Six wires, four of 2.2 mm and two of 1.2 mm, cross from a drone's body to a motor rail and must be led in without chafing on the metal. The rail is a tube, 16 mm outside with a 1 mm wall, and has an 11 mm hole square to its axis. It stands 15° off the aircraft's centre line, whereas the wires arrive square to that line; both directions meet in the middle of the hole, at the wall. Controllers slide through the rail's bore later, so nothing may stand into it. The wires hang under a rotor, in its wash, and should be covered for about 50 mm outside the rail. Production takes 500 a year.

The piece is a tube that leaves the rail at a 15° slant, with a saddle at its root. Drawing that slanted bore out of a mould would need a side core, and 500 a year don't pay for one, so it is sintered in PA12.

The bore is 8 mm, enough for the six wires side by side. A spigot of 10.6 mm fills the 11 mm hole and leaves 0.2 mm all round for glue. It lines the drilled edge like a grommet and is cut to the rail's inner radius, so the rail's bore stays free. Outside, the root is hollowed to 8.05 mm radius to sit on the tube, and a 14 mm collar gives the glue more area.

From there the sleeve tapers to 11 mm and ends in a 9.6 mm nose, whose wall is 0.8 mm. It reaches 56 mm from the rail's axis, which covers 48 mm of wire.

The part in CadQuery (millimetres):

```python
"""Harness guard. Leads the harness into the rail, square to the aircraft's centre line; its spigot lines the hole like a grommet."""

import math
import cadquery as cq

VEE = 15  # each rail against the centre line
RAIL_D = 16
RAIL_WALL = 1
BOND = 0.4
INLET_D = 11
GUARD_L, GUARD_BORE, GUARD_D, GUARD_TIP_D, GUARD_NOSE = 56, 8, 12, 11, (9.6, 6)


def sin(degrees):
    return math.sin(math.radians(degrees))


def cos(degrees):
    return math.cos(math.radians(degrees))


INLET_SLANT = RAIL_D / 2 * sin(VEE)  # of the harness, where it meets the rail's wall

along = cq.Plane(origin=(0, 0, 0), xDir=(0, 0, 1), normal=(-sin(VEE), cos(VEE), 0))
cone = cq.Solid.makeCone(
    GUARD_D / 2 + 0.3, GUARD_TIP_D / 2, GUARD_L - GUARD_NOSE[1], dir=along.zDir
)
guard = (
    cq.Workplane(obj=cone)
    .union(cq.Workplane(along).circle(GUARD_NOSE[0] / 2).extrude(GUARD_L))
    .union(cq.Workplane(along).circle(GUARD_D / 2 + 1).extrude(RAIL_D / 2 + 3))
    .cut(cq.Workplane("YZ").circle(RAIL_D / 2 + 0.05).extrude(RAIL_D, both=True))
    .union(
        cq.Workplane("XZ", origin=(-INLET_SLANT, 0, 0))
        .circle((INLET_D - BOND) / 2)
        .extrude(-(RAIL_D / 2 + 1))
    )
    .cut(cq.Workplane("YZ").circle(RAIL_D / 2 - RAIL_WALL).extrude(RAIL_D, both=True))
    .cut(cq.Workplane(along).circle(GUARD_BORE / 2).extrude(GUARD_L))
)

result = guard
```
